The main body of a power strip that hangs behind a rack. Sizes in mm from its lower end, front face and centre line.

Outlets snap in from the front, 3.5 off centre, in groups centred at 406 and 1,435: ten bodies of 25.2 x 33.2 at 30.5 pitch, one of 29.2 x 37.2 172 either side. Their catches sit 1.45 behind the face. A 174 x 42.4 controller snaps in at 825.5. A bonding nut needs a 6.4 hole at 20, 17 off the same side. Lamps need 2.4 holes 17 off the other side, beside the ten and at 151 either side.

The rear cover, 1,738 long and 51.9 wide, ends at 62. M3 screws with undercut countersunk heads 5 wide enter it sideways 12 from the back, in evenly spaced rows of seven, 1,696 long, and the end plates at 20, 9 from each end.

Plugs push with 60 N between hangers 1,555.75 apart. 4,000 a year.

The body needs many accurate windows in one face and stiffness over a long span. I punch it flat from 1.2 mm DC01 steel, fold it into a U and powder coat it. With 0.07 mm of coat on each face the sheet is 1.34 mm thick, so the outlets' catches clear it by 0.1 mm.

The 62 mm sides do the bending work. Alone they give 47,700 mm⁴, and 60 N at mid-span moves the strip 0.5 mm. Outside width is 55 mm, which leaves 0.35 mm a side round the cover for coat and bend scatter.

Windows are 0.2 mm larger than the bodies on each side. Webs between the smaller ones are 4.9 mm, and the larger outlet windows stop 2.2 mm short of the bends, which have a 1.8 mm inside radius.

The side holes are 3.6 mm for M3, to absorb scatter along the long rows, and countersunk so that a centred head adds nothing to the width. The rim is broken by 0.2 mm before coating.

The model, in FreeCAD:

```python
"""Channel. It lies on its back: the open side is at z = 0, the front face at z = 62, the lower end at x = 0."""

import FreeCAD as App
import Part
from FreeCAD import Vector

LENGTH, WIDTH, DEPTH = 1738, 55, 62
SHEET, BEND_R = 1.2, 1.8
EDGE_BREAK = 0.2  # the channel's rim is brushed before the coat
COVER_SCREW_X, COVER_SCREW_Z, COVER_SCREWS = 21, 12, 7
END_SCREW_X, END_SCREW_Z = 9, 20
CLEAR_M3 = 3.6
SINK = 5
CLINCH_HOLE = {4: 5.4, 5: 6.4}
EARTH_SCREW = (20, 17)
BANKS = (406, 1435)
PITCH, C19_X, OUTLET_Y = 30.5, 172, 3.5
C13 = (23, 31)  # IEC 60320 C13, sheet F; the well takes a C14 shroud of up to 22.5 x 30.5
C19 = (27, 35)  # IEC 60320 C19, sheet J; the well takes a C20 shroud of up to 26.5 x 34.5
SHELL = 1.1
SNAP_PLAY = 0.2
C13_XS = [(i - 4.5) * PITCH for i in range(10)]
BANK = [(C19, -C19_X), *[(C13, x) for x in C13_XS], (C19, C19_X)]
LAMP_Y, LAMP_END, PIPE_HOLE = -17, 151, 2.4
LAMP_XS = [-LAMP_END, *C13_XS, LAMP_END]
FASCIA_X = 825.5
SKIRT = (174, 42.4)
COVER_XS = [COVER_SCREW_X + i * (LENGTH - 2 * COVER_SCREW_X) / (COVER_SCREWS - 1) for i in range(COVER_SCREWS)]
END_XS = [END_SCREW_X, LENGTH - END_SCREW_X]
SIDE_SCREWS = [(x, COVER_SCREW_Z) for x in COVER_XS] + [(x, END_SCREW_Z) for x in END_XS]
OUTLETS = [(kind, bank + x) for bank in BANKS for kind, x in BANK]
LAMPS = [(bank + x, LAMP_Y) for bank in BANKS for x in LAMP_XS]
TOL = 1e-6


def grown(size, by):
    return size[0] + 2 * by, size[1] + 2 * by


def cutout(kind):
    return grown(kind, SHELL + SNAP_PLAY)


def rounded_bar(width, height, r):
    """A bar along X, standing on z = 0, with its two long top edges rounded."""
    bar = Part.makeBox(LENGTH, width, height, Vector(0, -width / 2, 0))
    edges = [
        e for e in bar.Edges
        if e.CenterOfMass.z > height - TOL and abs(e.CenterOfMass.x - LENGTH / 2) < TOL
    ]
    return bar.makeFillet(r, edges)


def window(size, x, y):
    """A rectangular opening in the front face, centred on x, y."""
    return Part.makeBox(size[0], size[1], SHEET, Vector(x - size[0] / 2, y - size[1] / 2, DEPTH - SHEET))


def front_hole(diameter, x, y):
    """A round hole in the front face."""
    return Part.makeCylinder(diameter / 2, SHEET, Vector(x, y, DEPTH - SHEET))


channel = rounded_bar(WIDTH, DEPTH, BEND_R + SHEET).cut(
    rounded_bar(WIDTH - 2 * SHEET, DEPTH - SHEET, BEND_R)
)
# Every edge of the two ends and of the rim at z = 0
rim = [
    e for e in channel.Edges
    if e.CenterOfMass.x < TOL or e.CenterOfMass.x > LENGTH - TOL or e.CenterOfMass.z < TOL
]
channel = channel.makeChamfer(EDGE_BREAK, rim)

# Openings in the front face
openings = [window(cutout(kind), x, OUTLET_Y) for kind, x in OUTLETS]
openings.append(window(grown(SKIRT, SNAP_PLAY), FASCIA_X, 0))
openings += [front_hole(PIPE_HOLE, x, y) for x, y in LAMPS]
openings.append(front_hole(CLINCH_HOLE[5], *EARTH_SCREW))
channel = channel.cut(openings)

# Countersunk M3 holes in both sides
screw_holes = []
for side in (-1, 1):
    inward = Vector(0, -side, 0)
    for x, z in SIDE_SCREWS:
        start = Vector(x, side * WIDTH / 2, z)
        hole = Part.makeCylinder(CLEAR_M3 / 2, SHEET, start, inward)
        sink = Part.makeCone(SINK / 2, CLEAR_M3 / 2, (SINK - CLEAR_M3) / 2, start, inward)
        screw_holes.append(hole.fuse(sink))
channel = channel.cut(screw_holes)

result = channel
Part.show(result)
```
